This piece is the elbow of a palletizing robot: it joins the forearm to its pivot and to the rod that tilts it. From the pivot's centre, x runs forward, z up and y across. The pivot's fork is open from y −160 to 160; its 120 mm pin carries two tapered roller bearings, 120 x 180 x 38, with cones 200 apart and lip seals 150 x 180 x 15 outside. The rod's eye, y −240 to −140, hangs on a pin at x −805, z 0, with 100 mm collars and, at its +y end, a cap held by four M8 on a 140 mm circle; it pulls 165 kN, down to 24 degrees from the pins' line. The forearm's flange meets at x 267 (306 wide, z −13 to 278), with five M20 at z 257, five M16 at z 4, all 52 apart, two 16 mm dowels at y ±133, z 136, and 47 kN m. Five cables come from below at x 154, y 76, through a clamping frame that seats at z −25 on four M5, 32 x 102 apart, and go on into the forearm. Thirty a year, in dust.

The rod pulls 190 mm beside the pivot's middle. Its cross pull of 67 kN twists the piece with 12.7 kN m, so an open section is out. I make it a closed box with walls of 21, about 290 square at the pivot, whose tail narrows and crosses over to the rod's plane.

Such a shape is a cored sand casting, and ductile iron bears the alternating load. The tail ends in a fork with a 110 mm slot, 5 clear on each side of the eye, and ears 55 thick with 100 mm bores.

A tube for the pivot runs across in the box's floor, 236 across where it hangs below and 224 inside the box. It has a cup seat, 55 deep, at each end, and is hollowed between the shoulders. The front wall is 58 thick, so the screws' threads stay blind. The load opens its top, where each M20 takes about 47 / 0.27 / 5 = 35 kN. Two dowel holes place the forearm. The cables enter by a window of 32 x 82 in the floor and leave through a large opening in the flange.

The model, in CadQuery:

```python
"""Elbow housing."""

import math
import cadquery as cq

Y = (0, 1, 0)
NX, NY, NZ = (-1, 0, 0), (0, -1, 0), (0, 0, -1)
DRAFT = math.tan(math.radians(1.5))
LEAD = 1  # lead-in chamfers
P7 = 0.05
NIPPLE_THREAD = (6, 1)
PITCH = {5: 0.8, 8: 1.25, 10: 1.5, 16: 2, 20: 2.5}
CRANK = 805
LARGE_OUTSIDE, LARGE_WIDTH, LARGE_SEAL, LARGE_SHOULDER = 180, 38, 15, 164
MEDIUM_LIP = 100
ELBOW_EYE = (-155, 155)
ROD_EYE = (-240, -140)
ROD_FORK = (-300, -80)
FORK_GAP = 5
ROD_CAP = 192
CHEEK_WALL = 28
FOREARM_JOINT = 267
HOUSING_WALL = 21
ENTRY = (46, 116, 8)
ENTRY_WINDOW = (32, 82, 11)
ENTRY_HOLES = (32, 102)
HOUSING_ENTRY = (154, 76, -25)


def spot(axis, u, v, level):
    return cq.Vector(*{"X": (level, u, v), "Y": (u, level, v), "Z": (u, v, level)}[axis])


def polar(r, degrees):
    return r * math.cos(math.radians(degrees)), r * math.sin(math.radians(degrees))


def ring(count, r, start=0):
    return [polar(r, start + 360 * k / count) for k in range(count)]


def corners(width, height):
    return [(a * width / 2, b * height / 2) for a, b in ((1, 1), (-1, 1), (-1, -1), (1, -1))]


def rect(u0, u1, v0, v1, r=0):
    return [(u0, v0, r), (u1, v0, r), (u1, v1, r), (u0, v1, r)]


def contour(points, axis, level, inset=0):
    """A closed outline of straights and arcs through corners (u, v) and rounded corners (u, v, radius)."""
    if sum(a[0] * b[1] - a[1] * b[0] for a, b in zip(points, [*points[1:], points[0]])) < 0:
        points = points[::-1]
    ways = []
    for a, b in zip(points, [*points[1:], points[0]]):
        run = complex(b[0] - a[0], b[1] - a[1])
        ways.append(run / abs(run))
    arcs = []
    for point, come, go in zip(points, [ways[-1], *ways], ways):
        bend = go / come
        turn = math.atan2(bend.imag, bend.real)
        r = math.copysign(point[2], turn) if len(point) > 2 and point[2] else inset
        centre = complex(*point[:2]) + come * r * (1j - math.tan(turn / 2))
        rim = [centre - 1j * come * complex(math.cos(turn * part), math.sin(turn * part)) * (r - inset) for part in (0, 0.5, 1)]
        arcs.append([spot(axis, p.real, p.imag, level) for p in rim])
    edges = []
    for arc, following in zip(arcs, [*arcs[1:], arcs[0]]):
        if (arc[0] - arc[2]).Length > 1e-6:
            edges.append(cq.Edge.makeThreePointArc(*arc))
        edges.append(cq.Edge.makeLine(arc[2], following[0]))
    return cq.Wire.assembleEdges(edges)


def slab(points, lo, hi, parting=None, edge=0, axis="Y"):
    """An outline extruded from lo to hi, drafted both ways from the parting, its end faces' edges rounded."""
    levels = [lo, hi] if parting is None or not lo < parting < hi else [lo, parting, hi]
    lean = [0 if parting is None else abs(level - parting) * DRAFT for level in levels]
    solid = cq.Solid.makeLoft([contour(points, axis, level, by) for level, by in zip(levels, lean)], True)
    ends = [level for level in (lo, hi) if edge and level != parting]
    along = "XYZ".index(axis)
    rims = [e for e in solid.Edges() for level in ends if all(abs(e.positionAt(t).toTuple()[along] - level) < 1e-4 for t in (0, 0.5, 1))]
    return solid.fillet(edge, rims) if rims else solid


def turned(profile, axis="Z", u=0, v=0):
    """A profile of (radius, level) or (radius, level, corner radius), revolved about an axis through (u, v)."""
    face = cq.Face.makeFromWires(contour(profile, "Y", 0))
    solid = cq.Solid.revolve(face, 360, cq.Vector(0, 0, 0), cq.Vector(0, 0, 1))
    return solid.moved(cq.Location(cq.Plane(spot(axis, u, v, 0), spot(axis, 0, 1, 0), spot(axis, 0, 0, 1))))


def boss(u, v, d, lo, hi, parting=None, edge=0, axis="Y"):
    """A round boss from lo to hi, drafted from the parting."""
    side = [(d / 2 - (0 if parting is None else abs(level - parting) * DRAFT), level, edge * (level != parting)) for level in (lo, hi)]
    crown = [(d / 2, parting)] if parting is not None and lo < parting < hi else []
    return turned([(0, lo), side[0], *crown, side[1], (0, hi)], axis, u, v)


def beam(rows, r, axis, wall=0):
    """A box girder lofted along an axis through rows (level, low, high, near y, far y), drafted from y = 0 or its own middle."""
    sections = []
    for level, low, high, near, far in rows:
        low, high, near, far = low + wall, high - wall, near + wall, far - wall
        mid = 0 if near < -100 and far > 100 else (near + far) / 2
        a, b = (mid - near) * DRAFT, (far - mid) * DRAFT
        rim = [(low, mid, 0), (low + a, near, r), (high - a, near, r), (high, mid, 0), (high - b, far, r), (low + b, far, r)]
        sections.append(contour(rim if axis == "Z" else [(y, z, k) for z, y, k in rim], axis, level))
    return cq.Solid.makeLoft(sections, True)


def into(at, way):
    """The place of a screw, pin or tool whose -z points along way."""
    return cq.Location(cq.Plane(at, None, -cq.Vector(way)))


def drill(at, way, d, depth, pitch=0, passage=0):
    """A hole that enters at a point; with a pitch it is tapped to its depth, and a dowel's is reamed. For grease the drill goes on as a passage."""
    r = d / 2
    core = ({(8, 1.25): 6.8}.get((d, pitch), d - pitch) if pitch else d - 0.5) / 2
    drilled = passage or depth + 3 * pitch  # the drill's full diameter goes three pitches past a thread
    side = [(r, -1), (r, depth), (core, depth), *([(core, drilled)] if pitch else []), (0, drilled + core / math.tan(math.radians(59)))]
    return turned([(0, 1), *((x, -level) for x, level in side)]).moved(into(at, way))


def seat(at, way, d, depth, floor=0, beyond=0):
    """A fitted bore with a lead-in; floor is the bore that its shoulder runs in to (0: it has none), and is machined for a further length beyond."""
    r = d / 2
    shoulder = [(floor / 2, depth), (floor / 2, depth + beyond)] if beyond else []
    side = [(r + LEAD, -1), (r + LEAD, 0), (r, LEAD), (r, depth), *shoulder, (0, depth + beyond)]
    return turned([(0, 1), *((x, -level) for x, level in side)]).moved(into(at, way))


def tapped(size, depth, way, points):
    return [drill(p, way, size, depth, PITCH[size]) for p in points]


def reamed(d, depth, way, points):
    return [drill(p, way, d, depth) for p in points]


def grease_hole(x, y, z, outside, inside, degrees):
    """A nipple's thread in the rim of an eye that lies along y, and its passage to the bore."""
    (u, v), (a, b) = polar(outside / 2, degrees), polar(-1, degrees)
    return drill((x + u, y, z + v), (a, 0, b), NIPPLE_THREAD[0], 8, NIPPLE_THREAD[1], passage=(outside - inside) / 2 + 1)


def on(axis, level, points, about=(0, 0)):
    return [spot(axis, about[0] + u, about[1] + v, level) for u, v in points]


def bearing_seats(x, z, faces):
    """Both cup seats of an eye, back to back on a shoulder, whose bore centres the cones' spacer."""
    depth = LARGE_SEAL + 2 + LARGE_WIDTH
    return [seat((x, y, z), way, LARGE_OUTSIDE - P7, depth, LARGE_SHOULDER, (faces[1] - faces[0]) / 2 - depth + 1) for y, way in zip(faces, (Y, NY))]


def fork_seats(x, z, fork, eye):
    return [seat((x, y, z), way, MEDIUM_LIP, abs(y - e) - FORK_GAP + 3) for y, e, way in zip(fork, eye, (Y, NY))]


def cap_threads(x, z, fork):
    """A pivot is held to its fork's far ear alone."""
    return tapped(8, 18, NY, on("Y", fork[1], ring(4, MEDIUM_LIP / 2 + 20, 45), (x, z)))


def entry_window(place):
    x, y = ENTRY_WINDOW[0] / 2, ENTRY_WINDOW[1] / 2
    return slab(rect(-x, x, -y, y, ENTRY_WINDOW[2]), -CHEEK_WALL - 1, 1, axis="Z").moved(place)


def entry_pad(place, margin=4):
    x, y = ENTRY[0] / 2 + margin, ENTRY[1] / 2 + margin
    return slab(rect(-x, x, -y, y, margin + 4), -CHEEK_WALL, 0, axis="Z").moved(place)


def entry_threads(place):
    points = [(place * cq.Location((x, y, 0))).toTuple()[0] for x, y in corners(*ENTRY_HOLES)]
    return tapped(5, 10, -cq.Plane(place).zDir, points)


FOREARM_BOLTS, FOREARM_LOWER_BOLTS = ([(y, z) for y in (-104, -52, 0, 52, 104)] for z in (257, 4))  # M20 where the load pulls; M16, whose heads clear the forearm's own box, where it presses
FOREARM_DOWELS = [(y, 136) for y in (-133, 133)]
HOUSING_WAY_IN = cq.Location(HOUSING_ENTRY, (0, 1, 0), 180)
ELBOW_BOSS = 236
HOUSING_ROWS = [(FOREARM_JOINT - 20, -6, 279, -148, 148), (-120, -9, 279, -148, 148), (-124, -9, 283, -148, 148), (-150, -9, 283, -148, 148), (-540, -40, 144, -282, -4),
                (-630, -48, 113, *ROD_FORK), (-634, -48, 104, *ROD_FORK), (-719, -54, 88, *ROD_FORK), (-CRANK, -60, 84, *ROD_FORK)]
HOUSING_EYEBOLT = (150, 0, 279)
FLANGE_OUTLINE, FLANGE_SEAM = rect(-153, 153, -13, 278, 10), 3

seats = [
    *bearing_seats(0, 0, ELBOW_EYE),
    *fork_seats(-CRANK, 0, ROD_FORK, ROD_EYE),
]
holes = [
    *tapped(20, 34, NX, on("X", FOREARM_JOINT, FOREARM_BOLTS)),
    *tapped(16, 28, NX, on("X", FOREARM_JOINT, FOREARM_LOWER_BOLTS)),
    *entry_threads(HOUSING_WAY_IN),
    *reamed(16, 22, NX, on("X", FOREARM_JOINT, FOREARM_DOWELS)),
    *cap_threads(-CRANK, 0, ROD_FORK),
    grease_hole(0, 0, 0, ELBOW_BOSS, 184, 235),
    *tapped(20, 30, NZ, [HOUSING_EYEBOLT]),
    *tapped(10, 18, NY, on("Y", 156, corners(100, 90), (171, 178))),  # in the far pad
]

body = (
    cq.Workplane(obj=beam(HOUSING_ROWS, 10, "X"))
    .union(boss(0, 0, ELBOW_BOSS, *ELBOW_EYE, 0, 3))
    .union(boss(-CRANK, 0, ROD_CAP + 4, *ROD_FORK, sum(ROD_FORK) / 2, 3))
)
for side, end, low in ((-1, 210, -4), (1, FOREARM_JOINT - 20, -14)):  # blends from the bearing's boss into the floor
    body = body.union(slab([(side * 90, 10), (side * 90, -66), (side * 130, -20, 50), (side * end, low), (side * end, 10)], -138, 138, 0))
body = (
    body.union(entry_pad(HOUSING_WAY_IN))
    .union(slab(rect(-350, -312, -27, -10, 3), -190, -120))  # pad under the tail
    .union(slab(FLANGE_OUTLINE, FOREARM_JOINT - 28, FOREARM_JOINT, edge=FLANGE_SEAM, axis="X"))
    .union(slab(rect(FOREARM_JOINT - 26, FOREARM_JOINT - 1, -19, 10, 4), -140, 140, 0))  # lip under the flange
)
for side in (-1, 1):  # pads for the user's equipment, and the lands that run from under them to the flange
    body = body.union(slab(rect(97, FOREARM_JOINT - 22, 110, 246, 16), *sorted((side * 140, side * 156)), side * 140, 3))
    land = [contour(rect(x, FOREARM_JOINT - 24, z, 130, 6), "Y", side * y) for x, z, y in ((118, 6, 146), (192, 14, 152))]
    body = body.union(cq.Solid.makeLoft(land, True))

# The hollow round the bearing tube, the cables' way in and on into the forearm, and the tail's fork with the core's window
rows = [(FOREARM_JOINT - 58, *HOUSING_ROWS[0][1:]), (-150, -9, 279, -148, 148), HOUSING_ROWS[4], (-620, -47, 108, -298, -72)]
lx, ly, lz = HOUSING_EYEBOLT
room = [
    beam(rows, 16, "X", HOUSING_WALL).cut(boss(0, 0, 224, -160, 160), boss(lx, ly, 56, lz - 48, lz, axis="Z")),
    turned([(0, -88), (LARGE_SHOULDER / 2, -88), (92, -80), (92, 80), (LARGE_SHOULDER / 2, 88), (0, 88)], "Y"),
    slab(rect(-92, 92, 56, 216, 20), FOREARM_JOINT - 70, FOREARM_JOINT + 1, axis="X"),
    entry_window(HOUSING_WAY_IN).fuse(entry_window(HOUSING_WAY_IN * cq.Location((0, 0, -HOUSING_WALL)))).clean(),
    slab(rect(-228, -152, 12, 66, 20), -720, -610, axis="X"),
    slab([(-920, -120), (-555, -120), (-705, 8), (-705, 130), (-920, 130)], ROD_EYE[0] - FORK_GAP, ROD_EYE[1] + FORK_GAP),
]

piece = body
for core in room:
    piece = piece.cut(core)

result = cq.Workplane(obj=piece.val().cut(*seats).clean().cut(*holes).clean())
```
